Needed: 480 pins a year for the steering joints of a forklift, four per truck.

Each pin passes through a stack, measured from its middle plane. In the centre is an eye 19 mm thick with a hardened bore of 20.1 mm, which turns on the pin through up to 110°. On each side, after a 0.4 mm gap, comes a link plate 9.5 mm thick with a reamed 20.00 mm hole. The pin must not turn in the plates. It goes in from above and must not drop out or work upward.

The worst load is 54 kN across the pin, from the eye to both plates. The joint is close to a wet, gritty floor and gets grease from a gun at service, from above. There are 50 mm free above and below the middle plane.

The eye turns on the pin under high pressure in dirt, so the pin needs a hard skin over a tough core: 16MnCr5, turned, case-hardened and ground.

The shank measures 20.03 mm, a light press fit in the plates and 0.07 mm loose in the eye. All movement therefore happens at the greased, hardened surface. A 26 mm head, 4 mm thick, rests on the upper plate. Below the lower one, a 4 mm cross hole takes a spring pin.

At 54 kN each of the two shear sections sees 86 MPa. Bending is the harder case: 27 kN x 9.9 mm on 785 mm³ gives about 340 MPa, before the small loss at the grease holes. The loss is small only with the 3 mm cross hole square to the load, so the pin must be pressed in with its two cross holes square to the link's length. Along the link, the hole would leave about 585 mm³ and give about 460 MPa, and more at its edge.

An M6 thread in the head takes the grease nipple. From it a 2.5 mm hole leads to the middle, where a 3 mm cross hole feeds the eye on both sides.

The part in build123d (millimetres):

```python
"""Link pin."""

from math import hypot, radians, sin, tan
from build123d import *

T10 = 9.53
T19 = 19.05
PITCH = {3: 0.5, 4: 0.7, 5: 0.8, 6: 1, 8: 1.25, 10: 1.5, 12: 1.75, 16: 2, 20: 2.5, 24: 3}
ADD, CUT = Mode.ADD, Mode.SUBTRACT
LINK_HALF = T19 / 2 + 0.4 + T10  # over the two plates of a link
LINK_PIN, SPRING_PIN_AT = [(0, -28), (10.015, -28, 1), (10.015, LINK_HALF), (13, LINK_HALF), (13, LINK_HALF + 4, 1), (0, LINK_HALF + 4)], Pos(0, 15, -22) * Rot(-90, 0, 0)
LINK_NIPPLE = Pos(0, 0, LINK_HALF + 4)
GREASE_WAY = (2.5, 3)


def outline(points, plane=Plane.XY):
    """A sketch through (u, v) or (u, v, corner radius)."""
    corners, count = [], len(points)
    for k, p in enumerate(points):
        here = Vector(p[0], p[1])
        if len(p) < 3 or not p[2]:
            corners.append((here, None, here))
            continue
        back, ahead = ((Vector(*points[j % count][:2]) - here).normalized() for j in (k - 1, k + 1))
        half = radians(back.get_angle(ahead)) / 2
        reach = p[2] / tan(half)
        corners.append((here + back * reach, here + (back + ahead).normalized() * (p[2] / sin(half) - p[2]), here + ahead * reach))
    edges = []
    for k, (start, middle, end) in enumerate(corners):
        if middle is not None:
            edges.append(Edge.make_three_point_arc(start, middle, end))
        if (corners[(k + 1) % count][0] - end).length > 1e-6:
            edges.append(Edge.make_line(end, corners[(k + 1) % count][0]))
    return plane * Face(Wire(edges))


def round_bar(start, end, d, mode=ADD):
    way = Vector(end) - Vector(start)
    add(Solid.make_cylinder(d / 2, way.length, Plane(start, z_dir=way)), mode=mode)


def holes(places, d, depth):
    """Holes from each place down its z."""
    with Locations(*places):
        Cylinder(d / 2, depth, align=(Align.CENTER, Align.CENTER, Align.MAX), mode=CUT)


def blind_taps(places, d, under, depth):
    """Blind threads that begin under each place: tapped depth deep, drilled three pitches further."""
    core, bottom = (d - PITCH[d]) / 2, depth + 3 * PITCH[d]
    cutter = Solid.revolve(outline([(0, 1), (d / 2, 1), (d / 2, -depth), (core, -depth), (core, -bottom), (0, -bottom - 0.6 * core)], Plane.XZ), 360, Axis.Z)
    add([p * Pos(0, 0, -under) * cutter for p in places], mode=CUT)


def chamfered(profile):
    """A turned profile with its chamfers worked out."""
    points = []
    for k, p in enumerate(profile):
        for other in (profile[k - 1], profile[(k + 1) % len(profile)]) if len(p) > 2 else ():
            share = p[2] / hypot(other[0] - p[0], other[1] - p[1])
            points.append((p[0] + (other[0] - p[0]) * share, p[1] + (other[1] - p[1]) * share))
        if len(p) == 2:
            points.append(p)
    return points


def turned(profile, mode=ADD, axis="z"):
    plane, about = {"z": (Plane.XZ, Axis.Z), "y": (Plane.XY, Axis.Y)}[axis]
    revolve(outline(chamfered(profile), plane), about, mode=mode)


with BuildPart() as p:
    turned(LINK_PIN)
    holes([SPRING_PIN_AT], 4, 30)
    blind_taps([LINK_NIPPLE], 6, 0, 8)
    holes([LINK_NIPPLE], GREASE_WAY[0], LINK_NIPPLE.position.Z)
    round_bar((0, -15, 0), (0, 15, 0), GREASE_WAY[1], CUT)

result = p.part
```
